Top half of a cable plug; 200,000 a year. It screens the contents and shares the loads. Datum: middle of the rear face; x forward, y across, z up, mm.

- Port: noses 8 x 16.6 at y 0 and ±10.8, to x 80; stop face x 52.4; middle key 5 wide, to x 54, z 9.4.
- Lower half: posts 3.4 across, 1 high, at (7.3, 19.3) and (42.2, 17.7). M2 x 12 countersunk screws enter there from above, and at opposite y from below.
- Each nose line: boot neck 8.2, flange from x 2; ferrule 8.1, x 13 to 23, pulled rearward by 44.5 N; gasket compressed to 9.9 at x 18; potting beads pressed at z 8.2; upright card 14 x 1, tabs at x 54.43-58.97 and 66.28-69.92.
- M3 thumbscrew: y -17, z 6.5, its 5.6 grip bearing at x 0.3 with 830 N, 9 travel; its 3.9 ring is fitted from above.

The shell has to screen, fill thin nose walls and bear 830 N on a small seat, so I die-cast it in zinc and plate it with copper and nickel. Walls run from about 0.8 mm beside the thumbscrew's window and 1.1 mm at the noses to about 3 mm at the sides of the rear block.

The seam drops to z -2.3 on the thumbscrew's side. The front pilot hole, 5.6 mm deep, then ends 1.6 mm under the screw's bore; from a level seam it would break into it. The other side's seam rises by as much, so the lower half can share the form.

A window 4.5 mm wide admits the ring. The bore behind it is cored, the one ahead is drilled in line. A round 6.4 mm seat, square to the bore, is cast into the drafted rear face.

Ribs with 6.8 mm openings stop the ferrules, and a 2 mm bulkhead between them squeezes the gaskets. The front post gets a round 3.5 mm socket. The rear one gets a slot 4 mm long, which forgives 0.3 mm either way. Funnels under the nose roofs lead the card tabs into their slots.

The part in CadQuery (millimetres):

```python
"""Upper shell."""

from math import radians, tan
import cadquery as cq

REAR_L, REAR_W, REAR_H = 31.5, 44, 20.4
BODY_L, BODY_W, BODY_H, RAMP_L = 44.8, 40.6, 19, 36.5
NECK_L, NECK_W = 51.2, 30.8
STEP_L, STEP_W, STEP_H = 52.4, 30.2, 17.8
PLUG_L, NOSE_W, NOSE_H, NOSE_PITCH = 80, 8, 16.6, 10.8  # the stack port is the switch maker's own
NOSES = (-NOSE_PITCH, 0, NOSE_PITCH)
NOSE_WALL, ROOF_L, LEAD_L, LEAD_H = 1.1, 71.5, 3.3, 1.8
REAR_SLOT, FRONT_SLOT = (54.2, 59.2), (66.2, 70)
KEY_L, KEY_W, KEY_Z = 54, 5, 9.4
SEAM, SEAM_X = 2.3, 2.2  # the seam lies below the middle on one side and above it on the other
NOTCH_X, NOTCH_Z, WINDOW_W = 13, 3.1, 4.5
LUG_X, LUG_Z, LUG_OUT = (20, 25.3), 5.7, 1
DRAFT, CORE_DRAFT, CORNER, EDGE = 1, 2, 0.5, 0.3
SHUT_OFF = 3  # the seam's jog and the inside of the noses lean so far, since the die's halves shut along them
PLAY, CLOSE = 0.3, 0.1  # the play of free fits and of locating fits, before plating
WALL, REAR_WALL, ROOM_Z, NECK_ROOM_W = 1.2, 1.8, 8.2, 28.2
RIB_T, RIB_W, RAIL_Y, RAIL_Z = 2, 32.8, 14.3, 3.2
LIP_T, LIP_H, CONTACT_PITCH, CONTACT_BITE = 0.8, 1.5, 6, 0.03  # the lap behind the side seam and its contact ribs
ROOM_Y = BODY_W / 2 - WALL
LAP_Y = ROOM_Y - 2 * SEAM * tan(radians(CORE_DRAFT))  # the inside of the shallow wall at the seam
LIP_Y = LAP_Y - CLOSE - LIP_T
SCREWS = ((7.3, 19.3, REAR_H / 2), (42.2, 17.7, BODY_H / 2))
HEAD_H = 1.2
RECESS_D = 4
SCREW_D = 2
SCREW_HOLE = 2.4
SCREW_MOUTH = 2.6
POST_D = 3.4
POST_H = 1
PILOT_D = 1.9
PILOT_TIP_D = 1.75
PILOT_L = 5.6
SOCKET_D, SOCKET_L = POST_D + CLOSE, 4  # the rear socket is a slot of this length
BOSS_R = POST_D / 2 + 1
THUMB_X = 0.3
THUMB_Y = 17
THUMB_Z = 6.5
BORE_D = 3.2
BORE_TAPER = 0.3
SEAT_D = 6.4  # the grip needs a square seat in the drafted rear face
CABLE_D = 6.6
BOOT_NECK_D = 8.2
FLANGE_X = 2
FERRULE_X = 13
FERRULE_L = 10
FERRULE_D = 8.1
GASKET_L, GASKET_T, GASKET_SQUEEZE = 6, 1.2, 0.3
BULKHEAD_X = FERRULE_X + FERRULE_L / 2
SEATS = ((-1, BOOT_NECK_D, FLANGE_X + 2), (FERRULE_X - RIB_T, CABLE_D + 2 * CLOSE, FERRULE_L + 2 * RIB_T), (FERRULE_X, FERRULE_D + PLAY, FERRULE_L + PLAY),
         (BULKHEAD_X - GASKET_L / 2 - PLAY, FERRULE_D + 2 * (GASKET_T - GASKET_SQUEEZE), GASKET_L + 2 * PLAY))
CARD_W = 14
CARD_T = 1
TAB_PLAY = 0.15
NOSE_ROOM_Z, SLOT_W, FUNNEL = (CARD_W + CLOSE) / 2, CARD_T + TAB_PLAY, 2.6


def block(x0, x1, y, width, z0, z1, lean=DRAFT, corner=CORNER, edge=0):
    """A block with round corners that narrows from z0 toward z1 by the draft angle lean."""
    length, height = x1 - x0, abs(z1 - z0)
    inset = height * tan(radians(lean))
    # The wedge rises along its plane's y axis, which points from z0 to z1
    base = cq.Plane(((x0 + x1) / 2, y, z0), (1, 0, 0), (0, z0 - z1, 0))
    part = (
        cq.Workplane(base)
        .wedge(length, height, width, inset, inset, length - inset, width - inset, centered=(True, False, True))
        .edges("not #Z")
        .fillet(corner)
    )
    if edge:
        part = part.edges(">Z" if z1 > z0 else "<Z").fillet(edge)
    return part


def under_seam(reach=30):
    """All that lies under a shell's seam. Each nose has one deep and one shallow wall; round the ferrules the seam is level.
    Its slopes stand clear of the other shell's, so the shells seat on the flats alone."""
    zigzag = [(k * NOSE_PITCH / 2 + side * 0.6 + PLAY / 2, side * (-1) ** k * SEAM) for k in range(-2, 3) for side in (-1, 1)]
    level = [(-RIB_W / 2 - WALL - PLAY, -SEAM), (-RIB_W / 2 - PLAY, 0), (RIB_W / 2, 0), (RIB_W / 2 + WALL, SEAM)]
    part = cq.Workplane()
    for x0, x1, steps in ((SEAM_X, NOTCH_X, zigzag), (NOTCH_X, REAR_L, level), (REAR_L, PLUG_L + reach, zigzag)):
        part = part.union(
            cq.Workplane("YZ", origin=(x0, 0, 0))
            .polyline([(-reach, -SEAM), *steps, (reach, SEAM), (reach, -reach), (-reach, -reach)])
            .close()
            .extrude(x1 - x0)
        )
    # Both jogs lean forward from the level seam of the rear wall
    part = part.cut(block(-reach, SEAM_X, 0, 3 * reach, 0, reach, -SHUT_OFF))
    return part.union(block(-reach, SEAM_X + PLAY, 0, 2 * reach, 0, -reach, -SHUT_OFF))


def shell_room():
    """The hollow of a shell: it passes the screw bosses and the thumbscrew's rail, and runs out into the noses.
    A bulkhead from wall to wall shuts the stripped pairs off from the boots' end."""
    (rear_x, rear_y, _), (front_x, _, _) = SCREWS
    inside, core = NOSE_W - 2 * NOSE_WALL, dict(lean=CORE_DRAFT, corner=0.9, edge=0.4)
    bays = ((REAR_WALL, rear_x - BOSS_R, -ROOM_Y, ROOM_Y), (REAR_WALL, FERRULE_X, BOSS_R - rear_y, rear_y - BOSS_R),
            (rear_x + BOSS_R, BULKHEAD_X - RIB_T / 2, -ROOM_Y, ROOM_Y), (BULKHEAD_X + RIB_T / 2, front_x - BOSS_R, -LIP_Y, ROOM_Y))
    room = cq.Workplane()
    for x0, x1, y0, y1 in bays:
        room = room.union(block(x0, x1, (y0 + y1) / 2, y1 - y0, -SEAM, RAIL_Z, **core))
        room = room.union(block(x0, x1, (y1 - RAIL_Y) / 2, y1 + RAIL_Y, -SEAM, ROOM_Z, **core))
    room = room.union(block(RAMP_L, NECK_L - WALL, 0, NECK_ROOM_W, -SEAM, ROOM_Z, **core))
    for y in NOSES:
        room = room.union(block(BODY_L, PLUG_L + 2, y, inside, -SEAM, NOSE_ROOM_Z, **core | dict(lean=SHUT_OFF)))
        room = room.union(block(ROOF_L - 0.6, PLUG_L + 2, y, inside, -SEAM, BODY_H / 2, SHUT_OFF))
    return room


def window():
    """The trough over the thumbscrew, open to the broad face and shut toward the cards."""
    return block(NOTCH_X, RAMP_L, -THUMB_Y, WINDOW_W, REAR_H / 2, THUMB_Z - WINDOW_W / 2, CORE_DRAFT, 0.4, EDGE)


def rear_bore(reach=1):
    """The thumbscrew's cored bore, from the window back to the grip's seat."""
    length = NOTCH_X + 0.5 - THUMB_X
    return (
        cq.Workplane("XY", origin=(THUMB_X, -THUMB_Y, THUMB_Z))
        .polyline([(-reach, 0), (-reach, SEAT_D / 2), (0, SEAT_D / 2), (0, (BORE_D + BORE_TAPER) / 2), (length, BORE_D / 2), (length, 0)])
        .close()
        .revolve(360, (0, 0, 0), (1, 0, 0))
    )


def half_shell():
    """The casting without its sockets and key, drawn broad face up."""
    # Rear block: each side has a lug, and a notch that is open toward the seam
    shell = block(0, REAR_L, 0, REAR_W, -SEAM, REAR_H / 2, edge=EDGE)
    shell = shell.union(block(*LUG_X, 0, REAR_W + 2 * LUG_OUT, LUG_Z, REAR_H / 2 - EDGE))
    for side, top in ((-1, NOTCH_Z), (1, LUG_Z)):
        shell = shell.cut(
            cq.Workplane("XY", origin=(NOTCH_X, side * REAR_W / 2, top - REAR_H))
            .box(REAR_L, REAR_W / 2, REAR_H, centered=(False, True, False))
        )
    # Body with its ramp, neck, step and noses
    shell = shell.union(block(NOTCH_X - WALL, BODY_L, 0, BODY_W, -SEAM, BODY_H / 2, edge=EDGE))
    ramp = cq.Plane((RAMP_L, 0, BODY_H / 2), (0, 1, 0), ((REAR_H - BODY_H) / 2, 0, RAMP_L - REAR_L + EDGE))
    above_ramp = cq.Workplane(ramp).box(2 * REAR_W, 2 * REAR_W, REAR_H, centered=(True, True, False))
    shell = shell.union(block(NOTCH_X - WALL, RAMP_L + 3, 0, BODY_W, -SEAM, REAR_H / 2).cut(above_ramp))
    shell = shell.union(block(RAMP_L, NECK_L, 0, NECK_W, -SEAM, BODY_H / 2, edge=EDGE))
    shell = shell.union(block(BODY_L, STEP_L, 0, STEP_W, -SEAM, STEP_H / 2))
    for y in NOSES:
        shell = shell.union(block(BODY_L, PLUG_L, y, NOSE_W, -SEAM, NOSE_H / 2, corner=EDGE))
    # Lead-in on the middle nose and the two outer walls
    for y in NOSES:
        shell = shell.cut(
            cq.Workplane("XZ", origin=(PLUG_L, 1.5 * y, NOSE_H / 2))
            .polyline([(0, 0), (-LEAD_L, 0), (0, -LEAD_H)])
            .close()
            .extrude(NOSE_PITCH / 2, both=True)
        )
    shell = shell.cut(shell_room()).cut(under_seam())
    # Two ribs stop the ferrules and take the bundles' pull
    for x in (FERRULE_X, FERRULE_X + FERRULE_L):
        shell = shell.union(block(x - RIB_T / 2, x + RIB_T / 2, 0, RIB_W, PLAY / 2, ROOM_Z, -CORE_DRAFT))
        shell = (
            shell.edges("|Y")
            .filter(lambda e: abs(e.Center().z - ROOM_Z) < 0.01 and abs(e.Center().x - x) < RIB_T)
            .fillet(EDGE)
        )
    for x, d, length in SEATS:
        shell = shell.cut(
            cq.Workplane("YZ", origin=(x, 0, 0)).pushPoints([(y, 0) for y in NOSES]).circle(d / 2).extrude(length)
        )
    shell = shell.cut(window()).cut(rear_bore())
    # From the bulkhead to the front boss a lip laps the other shell's wall, and three ribs bite into it
    x0, x1, lean = BULKHEAD_X + RIB_T, SCREWS[1][0] - BOSS_R - WALL, tan(radians(CORE_DRAFT))
    shell = shell.union(block(x0, x1, -LIP_Y - LIP_T / 2, LIP_T, -SEAM, -SEAM - LIP_H, CORE_DRAFT, EDGE))
    for k in (-1, 0, 1):
        at = ((x0 + x1) / 2 + k * CONTACT_PITCH, LIP_T / 2 - LAP_Y - CONTACT_BITE, -SEAM)
        shell = shell.union(
            cq.Workplane(obj=cq.Solid.makeCone(LIP_T / 2, LIP_T / 2 - lean * LIP_H, LIP_H, cq.Vector(*at), cq.Vector(0, 0, -1)))
        )
    # Pilot holes on one side, countersunk clearance holes on the other
    for x, y, top in SCREWS:
        sink = cq.Vector(x, y, top - HEAD_H + (RECESS_D - SCREW_D) / 2)
        for tool in (
            cq.Solid.makeCone(PILOT_D / 2, PILOT_TIP_D / 2, PILOT_L, cq.Vector(x, -y, -SEAM)),
            cq.Solid.makeCone(SCREW_HOLE / 2, SCREW_MOUTH / 2, top - SEAM, cq.Vector(x, y, SEAM)),
            cq.Solid.makeCone(RECESS_D / 2, 0, RECESS_D / 2, sink, cq.Vector(0, 0, -1)),
            cq.Solid.makeCylinder(RECESS_D / 2, HEAD_H, sink),
        ):
            shell = shell.cut(cq.Workplane(obj=tool))
    # Under each roof a funnel leads the card's tabs into their slots, which widen outward
    for y in NOSES:
        for side in (-1, 1):
            inner, outer = side * SLOT_W / 2, side * (SLOT_W / 2 + FUNNEL)
            shell = shell.union(
                cq.Workplane("YZ", origin=(REAR_SLOT[0], y, NOSE_ROOM_Z))
                .polyline([(inner, 0), (outer, 0), (outer, -FUNNEL)])
                .close()
                .extrude(FRONT_SLOT[1] - REAR_SLOT[0])
            )
        for slot in (REAR_SLOT, FRONT_SLOT):
            shell = shell.cut(block(*slot, y, SLOT_W, NOSE_ROOM_Z, NOSE_H / 2, -CORE_DRAFT, CLOSE))
    return shell


def sockets():
    """For the lower shell's two posts. The round one, next to the noses, places the shells; the slot only keeps them in line."""
    rear, front = (at[:2] for at in SCREWS)
    return (
        cq.Workplane("XY", origin=(0, 0, SEAM))
        .moveTo(*front)
        .circle(SOCKET_D / 2)
        .moveTo(*rear)
        .slot2D(SOCKET_L, SOCKET_D)
        .extrude(POST_H + PLAY, taper=CORE_DRAFT)
    )


def upper_casting():
    """It carries the short key on the middle nose."""
    key = block(NECK_L - 1, KEY_L, 0, KEY_W, ROOM_Z, KEY_Z, CORE_DRAFT, edge=EDGE)
    return half_shell().cut(sockets()).union(key)


casting = upper_casting()

result = casting.cut(
    cq.Workplane("YZ", origin=(RAMP_L - 1, -THUMB_Y, THUMB_Z)).circle(BORE_D / 2).extrude(NECK_L - RAMP_L)
)
```
